Inside a robot's base, nine cables and hoses are gripped by a round rubber insert before they coil up and follow the turning arm. This part holds the insert.

- Insert: sits in a 44 mm round hole in a 3 mm wall; its collar is 52 mm across.
- Support: two hexagon posts with M6 threads in their ends, 34 mm to either side of the insert's centre. Screw heads are 10 mm across.
- Load: allow a pull of 200 N along the cables, square to the line of the posts.
- It goes in through an opening of 176 × 150 mm.
- Dry, inside a closed casting. 200 a year.

The insert asks for a 3 mm wall, and the posts stand on one line with it, so a flat plate does the job. Laser-cut S235, painted, needs no bending.

The outline is 88 × 60 mm. The weakest section runs through the middle of the hole, where 60 − 44 = 16 mm of width is left. Taken as a beam on posts 68 mm apart, 200 N gives 200·68/4 = 3,400 N mm. The section's modulus is 16·3²/6 = 24 mm³, so the stress is about 140 MPa, below the steel's 235.

The post holes are 6.6 mm, for M6. Each screw head stays 3 mm clear of the insert's collar. The corners have a radius of 14 mm.

The model, in CadQuery:

```python
"""Grip plate."""

import cadquery as cq

CLEAR = {3: 3.4, 4: 4.5, 5: 5.5, 6: 6.6, 8: 9, 10: 11, 12: 13.5, 16: 18}
GRIP_PLATE = (88, 60)
GRIP_POSTS = [(-34, 0), (34, 0)]
CLAMP_HOLE = 44
CLAMP_THICK = 3


def make_grip_plate():
    return (
        cq.Workplane("XY")
        .rect(*GRIP_PLATE)
        .extrude(CLAMP_THICK)
        .edges("|Z")
        .fillet(14)
        .faces(">Z")
        .workplane(origin=(0, 0, CLAMP_THICK))
        .hole(CLAMP_HOLE)
        .pushPoints(GRIP_POSTS)
        .hole(CLEAR[6])
    )


result = make_grip_plate()
```
